In a two-stage vacuum ejector this part catches the first jet with the air it drags along, and sends both on as the second stage's jet. Heights count from its lower shoulder, which stands on the second diffuser.

- Nozzle above: shoulder at 17.9 mm, 4.97 mm spigot, tip reaching 5.2 mm down; jet 2 mm wide
- Second diffuser below: 5 mm bore, 5.2 mm deep, with suction holes centred 3.3 mm down
- Jets in line within 0.05 mm
- Housing bore: 6.9 mm at 1 mm, 6.6 mm at 17.9 mm
- First suction space opens into the bore from 3.4 to 15.4 mm; the second ends at 0.4 mm. A 5 x 1 mm O-ring must part them
- Nozzle presses down with 24 N, 36 N at proof pressure
- Clean, dry air, 5 to 50 °C
- Yearly need: 30,000, one per product

This piece is both a receiver and a nozzle, and both ends must share one axis. It is turned from aluminium bar, with a spigot below and a bore above to centre the stack.

The upper collar has a 5 mm bore, 5.7 mm deep, that takes the nozzle's spigot and leaves 0.5 mm between nozzle tip and throat entry. Two 3 mm cross holes let in the suction air beside the tip. At those holes about 8.5 mm² of collar is left, so 36 N gives only 4 MPa.

The throat is 2.6 mm, which takes the 2 mm jet with 0.3 mm all round for the air it drags in. It runs straight for 14.8 mm so that the two streams can mix.

The lower tip reaches 2.8 mm into the second diffuser and thins to 3.2 mm outside, which leaves room round it for the second stage's air. A 4.97 mm spigot centres it there. The O-ring sits at 1.9 mm, on the stretch of bore between the two suction spaces.

CAD program (OpenSCAD, mm):

```openscad
// First diffuser. Its collar centres the nozzle; its tip is the second stage's nozzle

$fn = 96;

THICK = 16;
DRAFT = 0.5;  // taper of the housing's bore, degrees a side
RING_GROOVE = 1.3;
BORE_D = 7.6;
PLUG_H = 14;
SECOND_H = 23.6;
FIRST_H = 17.9;
FIRST_Z = PLUG_H + SECOND_H;
FIRST_THROAT = 2.6;
SPIGOT_D = 5;
TIP_LAND = 0.3;
FIRST_D = 6.45;
FIRST_RING = 1.9;
SUCTION_D = 3;
FIRST_SUCTION = 14.1;

// Revolves [diameter, height] corners about z.
module turn(corners) {
    rotate_extrude()
        polygon([for (c = corners) [c[0] / 2, c[1]]]);
}

module groove(at, root, width = RING_GROOVE) {
    low = at - width / 2;
    high = at + width / 2;
    turn([[root, low], [THICK, low], [THICK, high], [root, high]]);
}

function jet_bore(z) = BORE_D - 2 * z * tan(DRAFT);

floor_z = FIRST_SUCTION - 1.9;

difference() {
    turn([
        [FIRST_THROAT, -2.8],
        [FIRST_THROAT + 2 * TIP_LAND, -2.8],
        [SPIGOT_D - 0.03, -1.2],
        [SPIGOT_D - 0.03, 0],
        [FIRST_D, 0],
        [FIRST_D, FIRST_H],
        [SPIGOT_D, FIRST_H],
        [SPIGOT_D, floor_z],
        [3.4, floor_z],
        [FIRST_THROAT, floor_z - 0.24]
    ]);
    groove(FIRST_RING, round((jet_bore(FIRST_Z + FIRST_RING) - 1.6) * 10) / 10);
    translate([0, 0, FIRST_SUCTION])
        rotate([90, 0, 0])
            cylinder(d = SUCTION_D, h = 2 * FIRST_D, center = true);
}
```
